Each arm of a spraying drone is a carbon tube with a navigation lamp at its outer end. One part must close the tube against water, hold the lamp and let its light out. Measure x outward along the tube from the rotor's axis.
- Tube: 50 outside, 47 inside, ending at x = 60.
- A motor clamp surrounds the tube up to x = 52. More than 28 mm below the tube's axis it stops at x = 36, which leaves room for fingers.
- Lamp: 29.4 in diameter, 5.8 long, 1 W, with its back at x = 61 and a thin lead behind it.
- The owner takes the part off by hand to reach the lamp.
- Sun, crop chemicals and daily washing.
- 1,800 a year.

Only 8 mm of tube is free, too little for a screwed cap with its own gasket. Translucent silicone does the whole job: it grips, seals and passes light, and it stands up to sun.

The bore is moulded 2.5% undersize, 48.75 on a 50 mm tube, so the cap holds by its own stretch. A 34 mm boss holds the lamp in the same way, in a bore of 28.7. The window in front of the lamp is 2.2 mm thick. A small flare at the mouth helps the cap start over the tube.

A tab, 14 wide and 4 thick, reaches 38 mm below the axis. It hangs where the clamp is cut back, so finger and thumb can pinch it and peel the cap off.

All of it releases along the tube's axis from a simple rubber mould, and the soft undersize bore needs no moving core.

The part in CadQuery (millimetres):

```python
"""End cap. A soft smoked lens that holds the lamp; it is stretched over the tube's end, and pulled off by its tab."""

import cadquery as cq

TUBE_D = 50
TUBE_PAST = 60
CLAMP_TO = 52
CAP_D, CAP_SHOULDER, CAP_END, CAP_BOSS_D, CAP_TAB_Z, CAP_TAB_W = 55, 63, 69, 34, -38, 14


def turn(profile):
    """Revolves points (diameter, place along the axis)."""
    return cq.Workplane("XY").polyline([(s, d / 2) for d, s in profile]).close().revolve(360, (0, 0, 0), (1, 0, 0))


def solid_of(profile):
    """A profile closed along the axis."""
    return [(0, profile[0][1]), *profile, (0, profile[-1][1])]


LAMP_D, CAP_STRETCH = CAP_BOSS_D - 4.6, 0.975  # the cap is moulded undersize on tube and lamp
CAP_INSIDE = [
    (TUBE_D + 0.2, CLAMP_TO), (CAP_STRETCH * TUBE_D + 0.15, CLAMP_TO + 1), (CAP_STRETCH * TUBE_D, TUBE_PAST), (TUBE_D - 3, CAP_SHOULDER - 2),
    (CAP_STRETCH * LAMP_D + 0.15, CAP_SHOULDER - 1), (CAP_STRETCH * LAMP_D, CAP_END - 2.2)]

body = turn(solid_of([(CAP_D, CLAMP_TO), (CAP_D - 0.4, CAP_SHOULDER - 2), (CAP_D - 4, CAP_SHOULDER + 0.3), (CAP_BOSS_D, CAP_SHOULDER + 1.3), (CAP_BOSS_D - 1, CAP_END - 1), (CAP_BOSS_D - 3, CAP_END)]))
tab = (
    cq.Workplane("YZ", origin=(CLAMP_TO, 0, 0))
    .center(0, CAP_TAB_Z + CAP_TAB_W)
    .slot2D(2 * CAP_TAB_W, CAP_TAB_W, 90)
    .extrude(4, taper=2)
)

result = body.union(tab).cut(turn(solid_of(CAP_INSIDE)))
```
